- The wrist of a prosthetic hand turns on one row of balls. This ring is the removable upper half of their outer race.
- Datum: the balls' centre plane and axis, heights toward the elbow.
- Balls: sixteen of 4 mm on a 29 mm circle.
- Coupling, which is the lower half: a flat ground seat at height 0, a ground pilot bore of 36.6 mm up to height 2, and a thread M38 x 1 from 3.7 to 7.5.
- Shim on the seat: 33.4 x 36.4 mm, picked from 0.15 to 0.25 mm to set the play.
- Ball retainer: 27.7 to 30.3 mm across, top at 4.2. It must not climb out.
- Hand's stem: 27.4 mm across, up to height 5.
- Nothing may stand above height 8.
- Load: 120 N, 134 mm from the balls, from any side.
- Greased, under a glove. 120 a year.

The load tilts the joint with 120 x 0.134 = 16 N m, and a few balls take most of it. The ring is therefore turned from 42CrMo4, hardened, and ground on the track.

A thread centres poorly, and a race that sits off centre binds. So the jobs are split. A ground nose of 36.59 mm centres the ring in the pilot with 0.01 mm of play, and the M38 x 1 thread only draws it down onto the shim. Nose, seat and track are ground in one holding. The ring is drawn with the middle shim of 0.2 mm.

The track is a gothic arch with arcs of 2.1 mm radius for balls of 2 mm. Each ball touches it at 45° and carries tilt, pull and side load alike.

At the top a lip reaches in to 27.6 mm, just clear of the stem. Its underside stands 0.2 mm above the retainer and keeps it in. Two blind holes, 32 mm apart, take a pin spanner. The ring ends at height 7.5.

The model, in CadQuery:

```python
"""Race ring. z points toward the elbow, and the balls' centre plane, height 0 in the brief, lies at z = 9."""

import math
import cadquery as cq


def polar(r, angle):
    return r * math.cos(math.radians(angle)), r * math.sin(math.radians(angle))


BALL_D = 4
BALL_PITCH_R = 14.5
BALL_Z = 9
COUPLING_THREAD = 38
RACE_ARC, RACE_PLAY, RACE_IN, RACE_OUT, RETAINER_TOP = 2.1, 0.005, 13.7, 15.3, 13.2
COUPLING_TOP = 16.5
COUPLING_RELIEF = (11, 12.7)
PILOT_R, PILOT_PLAY, RING_NOSE, SHIM = 18.3, 0.005, 12, (33.4, 36.4, 0.2)
RING_SEAT = (
    (PILOT_R - 0.3, BALL_Z + SHIM[2]),
    (PILOT_R - PILOT_PLAY, BALL_Z + SHIM[2] + 0.3),
    (PILOT_R - PILOT_PLAY, RING_NOSE),
)
RACE_RING = (
    (RACE_OUT, BALL_Z + SHIM[2]),
    *RING_SEAT,
    (COUPLING_THREAD / 2, COUPLING_RELIEF[1]),
    (COUPLING_THREAD / 2, 16),
    (18.5, COUPLING_TOP),
    (RACE_IN + 0.1, COUPLING_TOP),
    (RACE_IN + 0.1, RETAINER_TOP + 0.2),
    (RACE_OUT, RETAINER_TOP + 0.2),
)


def lathe(profile):
    """The half section (r, z) of a turned piece."""
    return cq.Workplane("XZ").polyline(profile).close()


SPANNER_HOLES, SPANNER_HOLE = [(-16, 0), (16, 0)], (2.5, 2.5)
RACE_SHIFT = polar(RACE_ARC - BALL_D / 2 - RACE_PLAY, 45)
RACE_CENTRE = (BALL_PITCH_R - RACE_SHIFT[0], BALL_Z - RACE_SHIFT[1])


def raced(profile):
    """A ring with its share of the balls' track: an arc a little flatter than a ball."""
    track = (
        cq.Workplane("XZ")
        .moveTo(*RACE_CENTRE)
        .circle(RACE_ARC)
        .revolve(360, (0, 0, 0), (0, 1, 0))
    )
    return lathe(profile).revolve(360, (0, 0, 0), (0, 1, 0)).cut(track)


spanner_holes = (
    cq.Workplane("XY", origin=(0, 0, COUPLING_TOP))
    .pushPoints(SPANNER_HOLES)
    .circle(SPANNER_HOLE[0] / 2)
    .extrude(-SPANNER_HOLE[1])
)

result = raced(RACE_RING).cut(spanner_holes)
```
